This part closes the inner end of a power supply's cage, carries its backplane and ties the unit to the server chassis. 10,000 a year.

Zero is the cage's rear edge, on its centre lines. Inside, the cage is 82.2 mm wide and 80.2 high; one M3 countersunk screw comes through the middle of each wall, 3.8 mm ahead of the edge. The backplane's rear face lies 17.1 mm ahead. It has M3 holes at x = -27.5 and +14.5 mm, 33 mm above and below centre.

The chassis needs two kinds of hole, level with the cage's roof and 9.5 mm behind the edge: 6-32 threads at x = ±29.7 mm and plain 4.5 mm holes at ±19.5 mm.

Plugging in a module pushes the backplane rearward with 100 N, at x = -36 or +5.6 mm. The output harness and most of the cooling air pass through this part, so keep at least 3,500 mm² open.

The opening decides the shape. A 72 x 56 mm window gives about 4,000 mm², but leaves only a frame some 10 mm wide above and below it, in 0.91 mm galvanised steel.

The worst push, at x = -36 mm, lies outside the fixings. The pair at -27.5 mm then takes 100 × 50.5 / 42 = 120 N, or 60 N each. A flat frame would give, so I fold 4.5 mm rims forward along the bottom and both sides. At the top, the two mounting tabs fold rearward and stiffen the frame there. Each tab has a lip turned down at its inner edge.

Four lugs reach forward to the cage's screws. They and the tabs have threads in drawn collars, because the sheet is too thin to tap. Four 4.2 mm holes take self-clinching 18 mm standoffs for the backplane, so nobody has to hold a nut behind it. They enter from behind, past the tabs' lips, so I keep both lips to 4 mm. A 7 mm lip at x = +12 mm would overlap the upper hole at x = +14.5 mm by 0.2 mm and keep its standoff out; 4 mm leaves 4.3 mm from that hole's centre for the clinching punch. One progressive die with tapping makes it all.

The part in CadQuery (millimetres):

```python
"""Rear bracket. Closes the cage, carries the backplane and ends in the two mounting tabs.

Here zero is the cage's front edge, midway across and at its underside. Seen from the front, x runs right,
y to the rear and z up, so the brief's zero lies at (0, 216, 41).
"""

import cadquery as cq

T = 0.91
BEND_R = 0.8
M3 = 3
COLLAR_H = 0.9
W, H, L = 84, 82, 216
MID = H / 2
REAR_SCREW_Y = 212.2
EAR_TAP = 3.5  # 6-32 UNC, as server cases take it
TAB_X, TAB_END, TAB_LIP, TAB_HOLE_Y, TAB_TAP_X, TAB_HOLE_X, TAB_HOLE_D = 12, 231, 4, 225.5, 29.7, 19.5, 4.5  # a deeper lip would block a standoff
LUG_W, LUG_L, RIM, RIM_W = 10, 7, 4.5, 70
REAR_WINDOW = (72, 56)
POST_D = 4.2
POSTS = [(x, MID + z) for x in (-27.5, 14.5) for z in (-33, 33)]


def at_x(x):
    """A workplane with y and z as its axes; it faces +x."""
    return cq.Workplane("YZ", origin=(x, 0, 0))


def at_y(y):
    """A workplane with x and z as its axes; it faces the front."""
    return cq.Workplane("XZ", origin=(0, y, 0))


def seat(point, outward):
    """The place of a fastener or form, with its z pointing outward."""
    return cq.Plane(origin=point, normal=outward)


def block(xs, ys, zs):
    """A box between three pairs of limits."""
    limits = (xs, ys, zs)
    return cq.Workplane().box(*(abs(b - a) for a, b in limits)).translate(tuple(sum(pair) / 2 for pair in limits))


def folded(workplane, points, t, length, r=BEND_R):
    """Sheet of thickness t, folded square along a middle line of three points and extruded from the workplane."""
    a, corner, b = (cq.Vector(*p) for p in points)
    u = (a - corner).normalized() * (t / 2)
    v = (b - corner).normalized() * (t / 2)
    inside, outside = corner + u + v, corner - u - v
    outline = [a + v, inside, b + u, b - u, outside, a - v, a + v]
    section = (
        cq.Sketch()
        .polygon([p.toTuple() for p in outline])
        .vertices(cq.NearestToPointSelector(inside.toTuple()))
        .fillet(r)
        .reset()
        .vertices(cq.NearestToPointSelector(outside.toTuple()))
        .fillet(r + t)
        .reset()
    )
    return workplane.placeSketch(section).extrude(length)


def collars(body, places, t, d=M3):
    """Extruded and tapped holes."""
    for place in places:
        body = body.union(cq.Workplane(place).circle((d + t) / 2).extrude(COLLAR_H))
        body = body.cut(cq.Workplane(place).circle(d / 2).extrude(t + COLLAR_H, both=True))
    return body


TAB_TAPS = [seat((side * TAB_TAP_X, TAB_HOLE_Y, H - T), (0, 0, -1)) for side in (-1, 1)]
LUG_COLLARS = [
    *(seat((side * (W / 2 - 2 * T), REAR_SCREW_Y, MID), (-side, 0, 0)) for side in (-1, 1)),
    *(seat((0, REAR_SCREW_Y, MID + side * (MID - 2 * T)), (0, 0, -side)) for side in (-1, 1)),
]

plate, inner, lug_end, tangent = L + T / 2, W / 2 - 1.5 * T, L - LUG_L, 2 * T + BEND_R

bracket = block((tangent - W / 2, W / 2 - tangent), (L, L + T), (tangent, H - tangent - 1))
for side in (-1, 1):
    x0, x1 = sorted((side * (TAB_X + T + BEND_R + 1), side * (W / 2 - T)))
    lip = side * (TAB_X + T / 2)
    bracket = (
        bracket
        .union(folded(at_x(x0), [(plate, H - 6), (plate, H - T / 2), (TAB_END, H - T / 2)], T, x1 - x0))
        .union(folded(at_y(TAB_END), [(side * (TAB_X + 4), H - T / 2), (lip, H - T / 2), (lip, H - TAB_LIP)], T, TAB_END - L - 4))
        .union(folded(cq.Workplane("XY", origin=(0, 0, 4)), [(side * (inner - 3), plate), (side * inner, plate), (side * inner, L - RIM)], T, RIM_W))
        .union(block((side * (inner - T / 2), side * (inner + T / 2)), (lug_end, L - RIM), (MID - LUG_W / 2, MID + LUG_W / 2)))
    )
bracket = (
    bracket
    .union(folded(at_x(-RIM_W / 2), [(plate, 5), (plate, 1.5 * T), (L - RIM, 1.5 * T)], T, RIM_W))  # the rims bear the modules' mating force
    .union(block((-LUG_W / 2, LUG_W / 2), (lug_end, L - RIM), (T, 2 * T)))
    .union(folded(at_x(-LUG_W / 2), [(plate, H - 6), (plate, H - 1.5 * T), (lug_end, H - 1.5 * T)], T, LUG_W))
)

# way for the air and the harness
window = at_y(L + T).center(0, MID).rect(*REAR_WINDOW).extrude(T).edges("|Y").fillet(3)
bracket = bracket.cut(window)

bracket = collars(bracket, LUG_COLLARS, T)
bracket = collars(bracket, TAB_TAPS, T, EAR_TAP)

tab_holes = (
    cq.Workplane("XY", origin=(0, TAB_HOLE_Y, H))
    .pushPoints([(-TAB_HOLE_X, 0), (TAB_HOLE_X, 0)])
    .circle(TAB_HOLE_D / 2)
    .extrude(-T)
)
post_holes = at_y(L + T).pushPoints(POSTS).circle(POST_D / 2).extrude(T)
bracket = bracket.cut(tab_holes).cut(post_holes)

result = bracket
```
